Please design the upper half of a 7.2 kg quadcopter's central frame; 20,000 a year, used in rain. Datum: its joint plane with the belly, on the centreline; x left, y aft, z up.

- Arm roots: 22 mm rounded squares on their corners, turned 6 degrees (front) and 18 (rear), reaching 36 mm inward from (±76, -126), heading 29 degrees forward, and (±71, 121), heading 35 aft and drooping 1.5. Each arm lifts 40 N, up to 333 mm out.
- Leg tangs at y = 0: 22 wide, 24 high from x = ±38 to ±41, then 20 high outward; 106 N at a foot at x = ±194.
- Belly: M3 screws at (±50, ±20), and beside each root, 16 mm inboard, ±16.7 across, into M3 × 5.7 inserts.
- Straps that hold the roots while the belly is off: 2.2 mm tapping screws 26 mm inboard, ±16.7 across, seat at z = 0.
- Deck at z = 15: battery bay, nose and heat sink, screwed from below: bay at (±52, -45.5), (0, 10) and (0, 101), nose at (±25, -120.5), heat sink at (±29, -83.5). Packs slide in from behind on 7 mm rails at x = ±43.
- Power board under the deck: holes (±30, -30), (±30, 60), face at z = 9.
- Radio module and positioning receiver, at the same height: holes (±14.5, -90) and (±14.5, 107). A 22 × 13 mm thermal pad at y = -86.5 runs from the radio up through the deck to the heat sink.
- Payload bracket: front screws at x = ±16, z = 8.5.

Four arms, two legs and a deck meet here, so I make one ribbed tray, injection moulded in PA6-GF30, with 2 mm walls and its open side down.

Each root lies in two saddle ribs, 2.4 and, with the end wall, 4.5 mm thick, with their centres 29 mm apart. Full thrust pushes up on the outer rib with 40 N × 365 mm / 29 mm, about 500 N; the root's inner end bears down on the belly. The saddles' sides lean apart, so the tray leaves its mould and the roots drop in from below. Each leg tang sits in a notch through a rib and the side wall, boxed by cross ribs that run to the screw bosses.

On the deck, pairs of low ribs guide the 7 mm rails with 0.25 mm play a side, and flare by 3 mm at the rear to catch a pack. A 4 mm kerb keeps water off the three front cable openings; the rear one opens into the battery bay. Board bosses hang 4 mm under the deck. Only the two bosses on the front face need a slide.

CAD program (CadQuery, mm):

```python
"""Centre frame."""

from math import atan2, copysign, cos, radians, sin, tan
import cadquery as cq

WALL = 2
DRAFT = 1.5
SHUT_OFF = 3.5  # the lean of an edge at which a mould's halves shut on each other
ROOT_FILLET = 0.7
DECK = 15
FRAME_X, FRAME_Y, SHOULDER = 58, 126, 22
SADDLES = (-31.5, -1.5)  # along each arm
ROOT_SCREW, LEG_SCREW = (-16, 16.7), (50, 20)
STRAP_X = -26
TANG_Y = 11
TANG_Z = 10
TANG_RIB = 42.5
TANG_BOX = 16
SEAM_LAP = 1.4
KERB_X, KERB_Y, KERB_H, SILL_END = 49.6, -100.8, 4, -49.5  # keeps water off the front cable ways, and locates nose and bay
RISER_SCREWS, RISER_SEAT = [(-16, 8.5), (16, 8.5)], 128.8
RAIL = 2.2
LOW_RAIL = 7
RAIL_PLAY = 0.25
RAIL_FLARE = 3
BOSS = 4  # height of the board bosses under the deck
POWER_AT = (0, 2)
POWER_HOLES = [(x, y) for x in (-30, 30) for y in (-32, 58)]
MODULE_HOLES = [(-14.5, 0), (14.5, 0)]
RADIO_AT, RECEIVER_AT = (0, -90), (0, 107)
RADIO_PAD, RADIO_PAD_Y = (22, 13), -86.5
NOSE_WAY, SPINE_WAY, LEAD_WAY = (0, -71), (0, 81), (25, -56)  # cable ways in the deck
BAY_GATE, GATE_POCKET = (0, 45), (8, 0.7)  # the stub of the bay's sprue stands in a pocket of the deck
BAY_SCREWS = [(-52, -45.5), (52, -45.5), (0, 10), (0, 101)]
NOSE_SCREWS = [(-25, -120.5), (25, -120.5)]
SINK_Y = -79
SINK_FOOT = (29, -4.5)
PACK_X, PACK_Y = 43, 38
FRONT_ARM = dict(at=(76, -126), heading=-29, droop=0, lean=6)
REAR_ARM = dict(at=(71, 121), heading=35, droop=1.5, lean=198)
SPIGOT_L = 36
SPIGOT_CORNER, SPIGOT_R = 15.5, 7.5


def rect(w, h, r=0, x=0, y=0):
    return [(x + i * w / 2, y + j * h / 2, r) for i, j in ((-1, -1), (1, -1), (1, 1), (-1, 1))]


def whole(half):
    return half + [(-x, y, r) for x, y, r in reversed(half)]


def polar(r, angle):
    return r * cos(radians(angle)), r * sin(radians(angle))


def outline(corners, z=0, inset=0, on="XY"):
    """A closed wire through rounded corners, inset from them, at height z over a plane."""
    points = [cq.Vector(c[0], c[1], 0) for c in corners]
    sense = copysign(1, sum(p.cross(q).z for p, q in zip(points, points[1:] + points[:1])))
    bends = []
    for k, p in enumerate(points):
        a, b = (p - points[k - 1]).normalized(), (points[(k + 1) % len(points)] - p).normalized()
        turn = atan2(a.cross(b).z, a.dot(b)) * sense
        p = p + cq.Vector(-a.y - b.y, a.x + b.x, 0) * (sense * inset / (1 + a.dot(b)))
        bend = [p]
        if len(corners[k]) == 3 and corners[k][2]:
            r = max(corners[k][2] - inset * copysign(1, turn), 0.2)
            reach = r * tan(abs(turn) / 2)
            bend = [p - a * reach, p + (b - a).normalized() * (r / cos(turn / 2) - r), p + b * reach]
        bends.append([(v.x, v.y) for v in bend])
    path = cq.Workplane(on).workplane(offset=z).moveTo(*bends[0][0])
    for k, bend in enumerate(bends):
        if k:
            path = path.lineTo(*bend[0])
        if len(bend) == 3:
            path = path.threePointArc(bend[1], bend[2])
    return path.close()


def prism(corners, z0, z1, draft=0, inset=0, on="XY"):
    """An outline extruded from z0 to z1, narrowing by the draft."""
    near = outline(corners, z0, inset, on)
    if not draft:
        return near.extrude(z1 - z0)
    far = outline(corners, z1, inset + abs(z1 - z0) * tan(radians(draft)), on)
    return cq.Workplane(obj=cq.Solid.makeLoft([near.val(), far.val()], True))


def pegs(places, d, z0, z1, draft=0, on="XY"):
    """Bosses or holes of diameter d at z0, narrowing by the draft toward z1."""
    base = cq.Workplane(on).workplane(offset=z0).pushPoints(places)
    if not draft:
        return base.circle(d / 2).extrude(z1 - z0)
    height = abs(z1 - z0)
    cone = cq.Solid.makeCone(d / 2, d / 2 - height * tan(radians(draft)), height,
                             cq.Vector(0, 0, 0), cq.Vector(0, 0, z1 - z0))
    return base.eachpoint(lambda loc: cone.moved(loc), True)


def point(place, x=0, y=0):
    return tuple(round(v, 4) for v in (place * cq.Location((x, y, 0))).toTuple()[0][:2])


def shoulder_place(arm, side):
    heading = arm["heading"] if side > 0 else 180 - arm["heading"]
    return cq.Location((side * arm["at"][0], arm["at"][1], 0), (0, 0, 1), heading)


def hinge_place(arm, side):
    """x runs out along the arm, y points the way it folds, z is the hinge axis."""
    lean = arm["lean"] if side > 0 else 180 - arm["lean"]
    return (shoulder_place(arm, side) * cq.Location((0, 0, 0), (0, 1, 0), arm["droop"])
            * cq.Location((0, 0, 0), (1, 0, 0), lean))


ARMS = [(FRONT_ARM, -1), (FRONT_ARM, 1), (REAR_ARM, 1), (REAR_ARM, -1)]
FRAME_SCREWS = [point(shoulder_place(arm, side), ROOT_SCREW[0], s * ROOT_SCREW[1]) for arm, side in ARMS for s in (-1, 1)]
FRAME_SCREWS += [(i * LEG_SCREW[0], j * LEG_SCREW[1]) for i in (-1, 1) for j in (-1, 1)]
STRAP_SCREWS = [point(shoulder_place(arm, side), STRAP_X, s * ROOT_SCREW[1]) for arm, side in ARMS for s in (-1, 1)]
MODULE_SCREWS = [(at[0] + x, at[1] + y) for at in (RADIO_AT, RECEIVER_AT) for x, y in MODULE_HOLES]
POWER_SCREWS = [(POWER_AT[0] + x, POWER_AT[1] + y) for x, y in POWER_HOLES]
SINK_SCREWS = [(s * SINK_FOOT[0], SINK_Y + SINK_FOOT[1]) for s in (-1, 1)]


def frame_plan():
    """The centre frame from above: a long box with a shoulder for each arm."""
    half = []
    for arm, end in ((FRONT_ARM, -1), (REAR_ARM, 1)):
        place, slope = shoulder_place(arm, 1), tan(radians(arm["heading"]))
        (x0, y0), (x1, y1) = point(place, 0, end * SHOULDER), point(place, 0, -end * SHOULDER)
        corners = [(x0 + (end * FRAME_Y - y0) / slope, end * FRAME_Y, 8), (x0, y0, 12), (x1, y1, 12),
                   (FRAME_X, y1 + (FRAME_X - x1) * slope, 8)]
        half += corners[::-end]
    return whole(half)


def root_spigot(to):
    """The rounded square, set on its corner, by which a hinge root is clamped and clocked."""
    return prism([(*polar(SPIGOT_CORNER, 90 * k), SPIGOT_R) for k in range(4)], -SPIGOT_L, to, on="YZ")


def saddle_seats():
    """Each hinge root's spigot, with the sides leaning apart so that it lifts out of the tray."""
    seats = cq.Workplane()
    for arm, side in ARMS:
        corner, rise = polar(SPIGOT_CORNER - SPIGOT_R / sin(radians(45)), arm["lean"] % 180)
        foot = rise + 1
        relief = prism(rect(SPIGOT_L + 2, 2 * (corner + SPIGOT_R), 0, 1 - SPIGOT_L / 2), foot, -foot, -SHUT_OFF)
        seats.add(root_spigot(2).val().moved(hinge_place(arm, side)))
        seats.add(relief.val().moved(shoulder_place(arm, side)))
    return seats


def tang_notches():
    """Through the saddle rib, which locates the tang, and through the side wall."""
    notches = cq.Workplane()
    for s in (-1, 1):
        for x, lean in ((TANG_RIB, 1), (FRAME_X, SHUT_OFF)):
            notches.add(prism(rect(10, 2 * TANG_Y + 0.1, 0, s * x), TANG_Z, -SEAM_LAP, -lean))
    return notches


def seam_lap(z0, z1, inset):
    """The inner half of the wall, where the belly stands up inside the frame."""
    return prism(frame_plan(), z0, z1, inset=inset).cut(prism(frame_plan(), z0, z1, inset=WALL + 1.05 - inset))


def frame_tray(depth):
    """A tray with saddles for the hinge roots and the leg sockets."""
    floor, under = depth - WALL / 2, depth - WALL
    ribs = cq.Workplane()
    for arm, side in ARMS:
        place = shoulder_place(arm, side)
        ribs = ribs.union(prism(rect(2.4, 31, 1, SADDLES[0]), 0, floor, -1).val().moved(place))
        ribs = ribs.union(prism(rect(6, 2 * SHOULDER, 0, SADDLES[1]), 0, floor, -1).val().moved(place))
    for s in (-1, 1):
        ribs = ribs.union(prism(rect(3, 2 * TANG_BOX, 0, s * (TANG_RIB + 0.3)), 0, floor, -1))
        for t in (-1, 1):  # these tie the tang's saddle to the screw bosses and the side wall
            tie = rect(FRAME_X - TANG_RIB + WALL, 2.4, 1, s * ((FRAME_X + TANG_RIB) / 2 - 0.4), t * TANG_BOX)
            ribs = ribs.union(prism(tie, 0, floor, -1))
    ribs = ribs.union(pegs(FRAME_SCREWS, 7.6, 0, floor, -0.6))
    ribs = ribs.union(prism(rect(200, 300), under, depth))
    roots = cq.selectors.BoxSelector((-99, -149, under - 0.01), (99, 149, under + 0.01))
    ribs = ribs.edges(roots).fillet(ROOT_FILLET)

    room = prism(frame_plan(), 0, under, DRAFT, WALL).faces(">Z").edges().fillet(0.8)
    tray = prism(frame_plan(), 0, depth, DRAFT).faces(">Z").edges().fillet(2)
    return tray.cut(room.cut(ribs)).cut(saddle_seats().add(tang_notches()))


def battery_guides(width, z0, z1):
    """A pair of ribs for the rail of each pack, flared at the mouth."""
    near, start, mouth = width / 2 + RAIL_PLAY, PACK_Y - 68, PACK_Y + 68
    rib = [(near, start), (near + 1.6, start), (near + 1.6, mouth - 14), (near + RAIL_FLARE + 1.6, mouth), (near + RAIL_FLARE, mouth),
           (near, mouth - 14)]
    guides = cq.Workplane()
    for s in (-1, 1):
        for t in (-1, 1):
            guides.add(prism([(s * PACK_X + t * x, y) for x, y in rib], z0, z1))
    return guides


under = DECK - WALL
frame = (
    frame_tray(DECK)
    .union(pegs(POWER_SCREWS + MODULE_SCREWS, 5.4, under - BOSS, under + 1, -1))
    .union(pegs(STRAP_SCREWS, 6.8, 0, under + 1, -0.6))
)
for x in (-12, 12):  # stiffening ribs
    frame = frame.union(prism(rect(1.2, 124, 0.5, x, 4), under - 2, under + 1, -1))
frame = frame.union(battery_guides(LOW_RAIL, DECK, DECK + RAIL))

kerb = whole([(KERB_X, KERB_Y, 3), (KERB_X, 0, 0)])
frame = frame.union(
    prism(kerb, DECK, DECK + KERB_H, 1)
    .cut(prism(kerb, DECK, DECK + KERB_H, -1, 1.4))
    .cut(prism(rect(120, 100, 0, 0, SILL_END + 49.9), DECK, DECK + KERB_H, -1))
)

frame = (
    frame.union(pegs(RISER_SCREWS, 7, RISER_SEAT, FRAME_Y - 1, -2, "XZ"))
    .cut(seam_lap(0, SEAM_LAP + 0.1, 1))
    .cut(pegs(RISER_SCREWS, 2.4, RISER_SEAT, FRAME_Y - 3, on="XZ"))
    .cut(prism(rect(RADIO_PAD[0] + 0.6, RADIO_PAD[1] + 0.6, 1, 0, RADIO_PAD_Y), under, DECK))
    .cut(pegs(FRAME_SCREWS, 4, 0, 6.2))
    .cut(pegs(FRAME_SCREWS, 3.6, 6.2, under - 1, 1))
    .cut(pegs(STRAP_SCREWS, 1.8, 0, 9))
    .cut(pegs(POWER_SCREWS + MODULE_SCREWS, 1.8, under - BOSS, under + 1.2))
    .cut(pegs(BAY_SCREWS + NOSE_SCREWS + SINK_SCREWS, 3.3, under, DECK))
    .union(pegs([BAY_GATE], GATE_POCKET[0] + WALL, under, under - GATE_POCKET[1], 45))
    .cut(pegs([BAY_GATE], GATE_POCKET[0], DECK, DECK - GATE_POCKET[1], 45))
    .cut(prism(rect(40, 12, 4, *NOSE_WAY), under, DECK))
    .cut(prism(rect(16, 18, 4, *SPINE_WAY), under, DECK))
)
for s in (-1, 1):
    frame = frame.cut(prism(rect(21, 11, 4, s * LEAD_WAY[0], LEAD_WAY[1]), under, DECK))

result = frame
```
